Six cables rise through the hollow base joint of a robot arm. They must not touch the gear that turns round them, and the joint's grease must not reach them. Heights are from the sleeve's seat in the fixed base.

- Seat: bore 94 H7, 10 deep, four M5 threads on a 78 circle, with a cast hole of about 55 below.
- Fixed reducer: bore 62 from height 10 to 71. No grease may pass down between it and the sleeve.
- Turning gear: bore 66 from 72 to 156, up to 370 rpm.
- A lip seal for a 60 shaft turns with the arm, ±165° at 60°/s. Its lip runs at about 160 and is pushed on from above, unseen.
- A rubber grommet begins at 168.
- The cable bundle is 45 across; the largest plug is 42.
- 300 a year.

The seal fixes the outside at 60 mm. I make the bore 53 mm, a little under the cast hole below, so the wall is 3.5 mm. The bundle then has 4 mm all round, and the turning gear clears the sleeve by 3 mm.

A lip wears a soft track, so I use C45, turned from hollow bar, with the track induction-hardened and ground. The sleeve is 167 mm long and stops 1 mm short of the grommet. Its top has a lead-in 4 mm long and 2 mm deep, a slope of 27°, because the seal comes down over it blind. For a 60 mm shaft the seal handbooks ask for an end of about 56 mm, which this gives; a lead-in 1 mm deep would end at 58 mm, and the lip could catch and fold. A rim 1 mm wide is left outside the bore's chamfer, and the lip runs below the taper.

Between heights 4 and 28 the sleeve swells to 61.8 mm to fill the reducer's bore. A groove there, at 20, takes an O-ring of 2 mm cord that holds back the grease. The 4 mm flange centres in the 94 mm bore and takes the four screws.

The part in FreeCAD (millimetres):

```python
"""J1 cable sleeve."""

import FreeCAD as App
import Part
from FreeCAD import Vector
import math

LEAD_IN = 0.5
PILOT_PLAY = 0.04
GROOVE = {2: (2.7, 1.5), 2.5: (3.3, 1.9), 3: (4, 2.4)}  # width and depth for an O-ring's cord: 20 to 25% squeeze, under 80% full
CLEAR = {3: 3.4, 4: 4.5, 5: 5.5, 6: 6.6, 8: 9, 10: 11, 12: 13.5}

RV_100C_BORE = 62
J1_SEAL = (60, 80, 8)
SLEEVE_D, SLEEVE_BORE, SLEEVE_FLANGE, SLEEVE_CIRCLE, SLEEVE_SEAT = J1_SEAL[0], 53, 94, 78, 180
SLEEVE_LEAD = (2, 4)  # radial and along: the seal's lip first meets an end of 56
DECK = 345


def polar(r, angle, centre=(0, 0)):
    return centre[0] + r * math.cos(math.radians(angle)), centre[1] + r * math.sin(math.radians(angle))


def ring(d, count, start=0, centre=(0, 0)):
    return [polar(d / 2, start + 360 * k / count, centre) for k in range(count)]


def profile(points):
    """A half section in the plane XZ, through (radius, height)."""
    corners = [Vector(r, 0, z) for r, z in points]
    return Part.Face(Part.makePolygon(corners + corners[:1]))


def tube_of(inner, outer, low, high):
    base = Vector(0, 0, low)
    return Part.makeCylinder(outer / 2, high - low, base).cut(Part.makeCylinder(inner / 2, high - low, base))


def round_groove(inner, outer, cord, level):
    """The groove for an O-ring that seals a shaft in a bore."""
    return tube_of(inner, outer, level - GROOVE[cord][0] / 2, level + GROOVE[cord][0] / 2)


SLEEVE_SCREWS = ring(SLEEVE_CIRCLE, 4, 45)

SLEEVE_LENGTH = DECK + 2 - SLEEVE_SEAT
SLEEVE_RING, SLEEVE_RING_AT = (RV_100C_BORE - 2 * GROOVE[2][1], 2), 20  # keeps the grease in the carrier's bore

flange_r = (SLEEVE_FLANGE - PILOT_PLAY) / 2
pilot_r = (RV_100C_BORE - 0.2) / 2
seal_r = SLEEVE_D / 2
bore_r = SLEEVE_BORE / 2

sleeve = profile([
    (flange_r - LEAD_IN, 0),
    (flange_r, LEAD_IN),
    (flange_r, 4 - LEAD_IN),
    (flange_r - LEAD_IN, 4),
    (pilot_r, 4),
    (pilot_r, SLEEVE_RING_AT + 8 - LEAD_IN),
    (pilot_r - LEAD_IN, SLEEVE_RING_AT + 8),
    (seal_r, SLEEVE_RING_AT + 10),
    (seal_r, SLEEVE_LENGTH - SLEEVE_LEAD[1]),
    (seal_r - SLEEVE_LEAD[0], SLEEVE_LENGTH),
    (bore_r + LEAD_IN, SLEEVE_LENGTH),
    (bore_r, SLEEVE_LENGTH - LEAD_IN),
    (bore_r, LEAD_IN),
    (bore_r + LEAD_IN, 0),
]).revolve(Vector(0, 0, 0), Vector(0, 0, 1), 360)

screws = [Part.makeCylinder(CLEAR[5] / 2, 6, Vector(x, y, -1)) for x, y in SLEEVE_SCREWS]
sleeve = sleeve.cut(screws)
sleeve = sleeve.cut(round_groove(SLEEVE_RING[0], RV_100C_BORE, SLEEVE_RING[1], SLEEVE_RING_AT))

result = sleeve
Part.show(result)
```
